A small shaft in a robot's wrist takes power from a belt pulley to a bevel gear, at up to 5,000 rpm and 1.9 N m. Distances run along it from the gears' crossing point. The gear, with an 8 mm keyed bore, lies from 12.5 to 25 mm, followed by a 1 mm shim. A 12 × 22 × 7 lip seal runs from 26 to 33. Two bearings, 10 × 22 × 6, start at 34 and 47. A 7 mm ring fills the gap between them, and another leads from 53 to the pulley. The pulley (8 mm keyed bore) lies from 60 to 81.7, and its belt pulls sideways with 200 N at 75. An M4 end screw clamps the row from the pulley back to the first bearing. Both keys are 2 × 2 × 10. Grease on the gear side; 400 a year.

I step the shaft Ø8, 12, 10 and 8. The Ø12 collar, from 26 to 34 mm, does three jobs: the seal runs on it, the first bearing butts against one side and the gear's shim against the other.

The pulley's keyway is the weakest place. About Ø6.8 is left there, and 200 N × 15 mm gives some 100 MPa in bending, with 31 MPa of torsion. 42CrMo4 bears that easily, and it can be induction hardened where the lip would wear a groove. Collar and bearing seat are ground; the rest is left as turned.

The Ø10 seat ends at 59.5, half a millimetre short of the pulley, and the shaft itself ends at 81, 0.7 mm inside it. The end screw therefore clamps pulley, rings and bearings and never bottoms on the shaft.

CAD program (build123d, mm):

```python
"""Cross shaft."""

from typing import NamedTuple
from build123d import *

UP = (0, 0, 1)
CUT = Mode.SUBTRACT
FIT = 0.04  # play of a spigot, taken off the shaft
LEAD = 0.5  # lead-in chamfer of seats and spigots
PITCH = {3: 0.5, 4: 0.7, 5: 0.8, 6: 1, 8: 1.25, 10: 1.5, 12: 1.75, 16: 2}


class Holes(NamedTuple):
    """A set of like holes: their mouths, the way the mouths face, and their sizes."""

    spots: list
    out: tuple
    d: float
    depth: float
    kind: str = "drill"  # drill, tap or ream
    through: bool = False
    sink: tuple = ()  # counterbore: diameter, depth
    fine: float = 0  # pitch, if not coarse

    @property
    def pitch(self):
        return self.fine or PITCH[self.d]

    @property
    def core(self):
        """Diameter of the drill."""
        return round(self.d - self.pitch + 0.01, 1) if self.kind == "tap" else self.d - 0.2 * (self.kind == "ream")

    @property
    def drilled(self):
        """Depth of the drill's full diameter."""
        return self.depth + (0 if self.through or self.kind == "drill" else 3 * self.pitch if self.kind == "tap" else 1.5)

    def seats(self, lift=0):
        """Where the heads of their screws bear."""
        rise = lift - (self.sink[1] if self.sink else 0)
        return [Plane(Vector(p) + Vector(self.out) * rise, z_dir=self.out).location for p in self.spots]

    def backs(self, lift=0):
        """The same, for screws that come from the other end."""
        return [Plane(Vector(p) - Vector(self.out) * (self.depth + lift), z_dir=-Vector(self.out)).location for p in self.spots]

    def threads(self):
        return [{"male": False, "d": self.d, "pitch": self.pitch, "from": list(p), "to": list(Vector(p) - Vector(self.out) * self.depth)} for p in self.spots]


STUB, KEY, KEY_FLOOR = 8, (2, 10), 2.8  # input shafts of the wrist, their DIN 6885 key, and its floor from the axis
CROSS_SEAL = (12, 22, 7)  # DIN 3760 A: shuts the wrist's gear room, and runs on the cross shaft's hardened collar
CROSS_D = 10
CROSS_COLLAR = CROSS_SEAL[0]
CROSS_Y = (12, 26, 34, 59.5, 81)
MITRE_KEY, PULLEY_KEY = 19, 65.5  # middles of the keys, from the wrist centre
CROSS_THREAD = Holes([(0, 0, CROSS_Y[4])], UP, 4, 9.5, "tap")


def across(x):
    """Sketch in y and z; a positive extrusion runs toward +x."""
    return Plane.YZ.offset(x)


def outline(points):
    """A polygon of (x, y, corner radius)."""
    with BuildSketch() as shape:
        Polygon(*[p[:2] for p in points], align=None)
        for x, y, radius in points:
            if radius:
                fillet(shape.vertices().sort_by_distance((x, y, 0))[0], radius)
    return shape.sketch


def turned(points, axis=Axis.Z):
    """A solid of revolution through (radius, place along the axis), each with a corner radius if it has one."""
    plane = Plane(axis.position, z_dir=axis.direction)
    profile = outline([(*p, 0)[:3] for p in points])
    return Solid.revolve((plane.location * Plane.XZ.location * profile).face(), 360, axis)


def drill(*sets):
    """Cuts sets of holes into the part that is being built. Threads are plain, at their major diameter."""
    cutters = []
    for holes in sets:
        steps = [*([holes.sink] if holes.sink else []), (holes.d, holes.depth), *([(holes.core, holes.drilled)] if holes.drilled > holes.depth else [])]
        tops = [0, *(depth for _, depth in steps)]
        hole = turned([(0, 0), *[(d / 2, -z) for (d, depth), top in zip(steps, tops) for z in (top, depth)], (0, -tops[-1])])
        cutters += [Plane(p, z_dir=holes.out).location * hole for p in holes.spots]
    add(cutters, mode=CUT)


def keyway(z):
    """The room of a key in one of the wrist's shafts, which lies along z."""
    with BuildPart() as room:
        with BuildSketch(across(KEY_FLOOR)):
            with Locations((0, z)):
                SlotOverall(KEY[1], KEY[0], rotation=90)
        extrude(amount=KEY[0])
    return room.part


def lathe_work(profile):
    outside, inside = profile
    return turned([*outside, *(inside[::-1] or [(0, outside[-1][1]), (0, outside[0][1])])])


def cross_shaft_profile():
    (y0, y1, y2, y3, y4), stub, seat = CROSS_Y, (STUB - FIT / 2) / 2, CROSS_D / 2
    return [(stub - LEAD, y0), (stub, y0 + LEAD), (stub, y1), (CROSS_COLLAR / 2 - LEAD, y1), (CROSS_COLLAR / 2, y1 + 2 * LEAD), (CROSS_COLLAR / 2, y2), (seat, y2), (seat, y3 - LEAD), (seat - LEAD, y3), (stub, y3), (stub, y4 - LEAD), (stub - LEAD, y4)], []


with BuildPart() as shaft:
    add(lathe_work(cross_shaft_profile()))
    add([keyway(MITRE_KEY), keyway(PULLEY_KEY)], mode=CUT)
    drill(CROSS_THREAD)

result = shaft.part
```
